In a reading lamp's arm, each hinge consists of two halves that turn on each other with friction. This is the half that holds the pivot. Three hinges per lamp, one design for all: 6,000 a year. Datum: pivot axis, seam at z = 0, z into this part, x along its tube.

- Tube: 14 mm outside, 8 mm bore, axis at z = 11.5, its end 16 mm from the pivot axis.
- Other half: 36 mm across, with a recess 31.5 mm across and 1.9 mm deep. A 1 mm washer, 31.7 mm inside, lies between. This part centres both.
- Pivot pin: 8 mm across, shoulder at z = 11.5, thread M6x0.75 x 9; pulls with 1,200 N.
- Stop: one 3 x 16 mm dowel on a 13.2 mm radius, standing 6 mm proud. Depending on the hinge it sits at 77°, 38° or -38° from x.
- A 4.5 mm wire sleeve runs from the tube round the pin and out through the seam.
- A hand can put 25 N·m on the hinge at its stop.
- Visible, aged brass tone.

A rounded body with a side socket wastes much metal if cut from a block, and 6,000 a year pays for dies. So it is hot forged in CW617N brass, then milled from the seam and from the socket.

The body is 36 mm across, like its mate. The socket is bored 14.25 mm, which leaves 0.125 mm round the tube for silver brazing over 20 mm of length. A 31.35 mm spigot, 2.5 mm high, is the bearing and centres the washer.

The cavity is a compromise. At 18 mm across it leaves 5 mm beside the pin for the sleeve, and 2.7 mm of brass behind the pressed-in dowel. Towards the socket, a 13 mm bay widens it to 10.5 mm from the axis, where the sleeve bows out; beside the bay, the dowel keeps 2.3 mm of brass. The wire hole is set 2 mm towards the seam for the same bow, and its edge at the tube is chamfered. At its inner edge, where it opens into the bay, the sleeve bends towards the seam and would chafe on a sharp corner as the hinge turns, so that edge is rounded to 0.5 mm. Cavity and bay both reach 15 mm from the seam: the hole's top lies at 13.75 mm, and the round takes another 0.5 mm of the bay's wall. A lollipop cutter makes it, through the cavity and through the socket.

All three dowel holes are drilled in every piece, so one part serves every hinge.

The model, in CadQuery:

```python
"""Pin half. The half that carries pivot pin, stop pin and friction washer."""

import math

import cadquery as cq

SPIGOT_H = 2.5
SPIGOT_PLAY = 0.15
PIN_D = 8
PIN_THREAD = 6
PIN_HOLE_L = 11.4
STOP_HOLE_D = 2.97
STOP_HOLE_L = 11
LEAD, EDGE = 0.3, 0.5  # chamfers: on ends that enter a hole, and on edges that the wires pass; EDGE also rounds the wire hole's mouth
KNUCKLE_D, HALF_L = 36, 24.5
SOCKET_D, SOCKET_Z, SOCKET_END, SOCKET_BLEND = 18, 11.5, 36, 1
SOCKET_BORE = 14.25
SOCKET_L = 20
CAVITY_D, CAVITY_L, SPIGOT_D, STOP_R = 21, 15, 31.5, 13.2  # CAVITY_L leaves room for the round above the wire hole
PIN_CAVITY_D = 18  # narrower in the pin half, whose wall takes the stop pin's press fit; 5 stays clear round the pivot pin
BAY_D = 13  # between the stop pin holes, a bay gives the wires the full cavity's reach
WIRE_D, WIRE_L, WIRE_OFFSET = 8.5, 8.5, 2  # the wire hole lies toward the seam, so that the wires turn in a wide bow
STOP_AT = {"shoulder": 77, "elbow": 38, "head": -38}
BAY_X = (CAVITY_D - BAY_D) / 2
SOCKET_FACE = cq.Plane((SOCKET_END, 0, SOCKET_Z), (0, 0, 1), (1, 0, 0))
WIRE_HOLE = cq.Plane((SOCKET_END - SOCKET_L, 0, SOCKET_Z - WIRE_OFFSET), (0, 0, 1), (1, 0, 0))


def capsule(d, length):
    """A short cylinder on z = 0 that ends in a hemisphere."""
    r = d / 2
    return (
        cq.Workplane("XZ")
        .lineTo(r, 0)
        .lineTo(r, length - r)
        .threePointArc((r * math.sqrt(0.5), length - r + r * math.sqrt(0.5)), (0, length))
        .close()
        .revolve(360, (0, 0), (0, 1))
        .rotate((0, 0, 0), (0, 0, 1), 180)
    )


def knuckle_body():
    """The outside that both halves share: seam on z = 0, socket along x."""
    socket = cq.Workplane(SOCKET_FACE).circle(SOCKET_D / 2).extrude(-SOCKET_END)
    return capsule(KNUCKLE_D, HALF_L).union(socket).edges("%BSPLINE").fillet(SOCKET_BLEND)


def knuckle_half(cavity_d):
    cavity = cq.Workplane("XY").circle(cavity_d / 2).extrude(CAVITY_L)
    return (
        knuckle_body()
        .cut(cavity)
        .copyWorkplane(cq.Workplane(SOCKET_FACE))
        .hole(SOCKET_BORE, SOCKET_L)
        .copyWorkplane(cq.Workplane(WIRE_HOLE))
        .cskHole(WIRE_D, WIRE_D + 2 * EDGE, 90, WIRE_L)
    )


spigot = (
    cq.Workplane("XY")
    .circle((SPIGOT_D - SPIGOT_PLAY) / 2)
    .circle(PIN_CAVITY_D / 2)
    .extrude(-SPIGOT_H)
)
bay = (
    cq.Workplane("XY", origin=(BAY_X, 0, CAVITY_L))
    .circle(BAY_D / 2)
    .extrude(-(CAVITY_L + SPIGOT_H))
    .rotate((BAY_X, 0, 0), (BAY_X, 0, 1), 180)  # keeps the cylinder's start line clear of the wire hole
)
part = knuckle_half(PIN_CAVITY_D).union(spigot).cut(bay)

# The wire hole's mouth in the bay, where the sleeve bends towards the seam
mouth = cq.selectors.NearestToPointSelector((CAVITY_D / 2, 0, SOCKET_Z - WIRE_OFFSET))
part = part.edges(mouth).fillet(EDGE)
part = part.faces("<Z").edges(cq.selectors.RadiusNthSelector(-1)).chamfer(LEAD)
part = part.newObject(part.faces("<Z").val().innerWires()[0].Edges()).chamfer(EDGE)

pin_seat = cq.Workplane("XY", origin=(0, 0, SOCKET_Z))
part = part.union(pin_seat.circle(PIN_D / 2).extrude(CAVITY_L - SOCKET_Z))
part = part.cut(pin_seat.circle(PIN_THREAD / 2).extrude(PIN_HOLE_L))

stop_holes = (
    cq.Workplane("XY", origin=(0, 0, STOP_HOLE_L))
    .pushPoints(
        [
            (STOP_R * math.cos(math.radians(a)), STOP_R * math.sin(math.radians(a)))
            for a in STOP_AT.values()
        ]
    )
    .circle(STOP_HOLE_D / 2)
    .extrude(-(STOP_HOLE_L + SPIGOT_H))
)

result = part.cut(stop_holes)
```
